Under a sliding carriage runs a closed timing belt that has to pull it. Design the piece that grips the belt. Datum: the middle of the belt's loop, at the carriage's underside; x along the belt, y back, z up.

- Belt: 6 wide, 2 mm pitch, teeth 0.75 high facing into the loop, back 0.8 thick. The runs' tooth-side faces lie at y ±6.11 and the belt's middle at z -8.25. Grip the rear run; the front one passes freely.
- A loose steel pad, 20 x 6.5 x 2, protects the belt's back.
- Carriage threads: M3 at x ±5.5, y 0.5.
- Pull: 44 N peak, either way, with no slip.
- At the ends of travel the clamp's middle comes to 24 mm from the axes of wheels up to 18 mm across.
- Below z -16 other parts are in the way, screw heads included.
- The grip must be tightened from behind, with the carriage in place.
- 300 a year.

Friction on a rubber back is a poor way to hold 44 N for years, so the belt's own teeth do it. A 3 mm slot, open at the bottom, takes the belt's back and the pad, 2.8 mm together. Its front wall has 11 grooves of 1.2 mm at 2 mm pitch, from end to end. Every tooth sinks in, about 4 N each, and the belt lies flat.

Two M3 grub screws from the rear press on the pad, through nearly 9 mm of thread. The block is 20 mm long, which leaves at least 5 mm to the wheels at the ends of travel. It is 12 mm high, so a 3 mm screw head ends at z -15. The front face stops at y -4, about 1.4 mm clear of the other run's teeth.

I mill it from aluminium bar and anodise it. The grooves are drilled into the solid first, and the slot then opens them.

CAD program (build123d, mm):

```python
"""Belt clamp."""

from build123d import *

M3_CLEAR = 3.4
BELT_PITCH = 2
BELT_W = 6
PULLEY_R = 6.11
GROOVE_R = PULLEY_R - 0.15
IDLER_L = 9.5
GRIP_SLOT, GRIP_TOOTH, GRIP_SCREWS = 3, 1.2, 11
PLATE_T = 2
SHELF_Z = 104
X_ROD_Z = 138
CARRIAGE = (68, 86, 26)
CARRIAGE_LOW = X_ROD_Z - CARRIAGE[2] / 2
POST = (8, 3.2, 6)
X_BELT_Z = SHELF_Z + PLATE_T + POST[2] + IDLER_L / 2
CLAMP = (20, 22, 12)
CLAMP_FRONT = -4
CLAMP_SCREW_Y = 0.5
CLAMP_FLOOR = CARRIAGE_LOW - X_BELT_Z - BELT_W / 2 - 0.35
CUT = Mode.SUBTRACT


def pair(gap):
    return (-gap / 2, gap / 2)


def tooth_places(length):
    """A groove for every belt tooth along a gripping face, so that the belt lies flat on it from end to end."""
    each_way = int(length / 2 / BELT_PITCH)
    return [BELT_PITCH * k for k in range(-each_way, each_way + 1)]


def span(a, b):
    """A rectangle from corner a to corner b."""
    with BuildSketch() as s:
        with Locations(((a[0] + b[0]) / 2, (a[1] + b[1]) / 2)):
            Rectangle(abs(b[0] - a[0]), abs(b[1] - a[1]))
    return s.sketch


def circles(d, places):
    with BuildSketch() as s:
        with Locations(*places):
            Circle(d / 2)
    return s.sketch


def across(y):
    """The upright plane at y, with x and z as its coordinates; its normal points to the front."""
    return Plane.XZ.offset(-y)


def level(z):
    return Plane.XY.offset(z)


CLAMP_GROOVES = tooth_places(CLAMP[0])

low, floor = -CLAMP[2], -CLAMP_FLOOR
with BuildPart() as p:
    with BuildSketch():
        add(span((-CLAMP[0] / 2, CLAMP_FRONT), (CLAMP[0] / 2, CLAMP_FRONT + CLAMP[1])))
        add(circles(M3_CLEAR, [(x, CLAMP_SCREW_Y) for x in pair(GRIP_SCREWS)]), mode=CUT)
    extrude(amount=low)
    with BuildSketch(level(floor)):  # slot for belt and pad, with grooves for the belt's teeth
        add(span((-CLAMP[0], PULLEY_R), (CLAMP[0], PULLEY_R + GRIP_SLOT)))
        add(circles(GRIP_TOOTH, [(x, GROOVE_R) for x in CLAMP_GROOVES]))
    extrude(amount=low, mode=CUT)
    with BuildSketch(across(PULLEY_R + GRIP_SLOT)):  # M3 grub screws
        add(circles(3, [(x, X_BELT_Z - CARRIAGE_LOW) for x in pair(GRIP_SCREWS)]))
    extrude(amount=-CLAMP[1], mode=CUT)

result = p.part
```
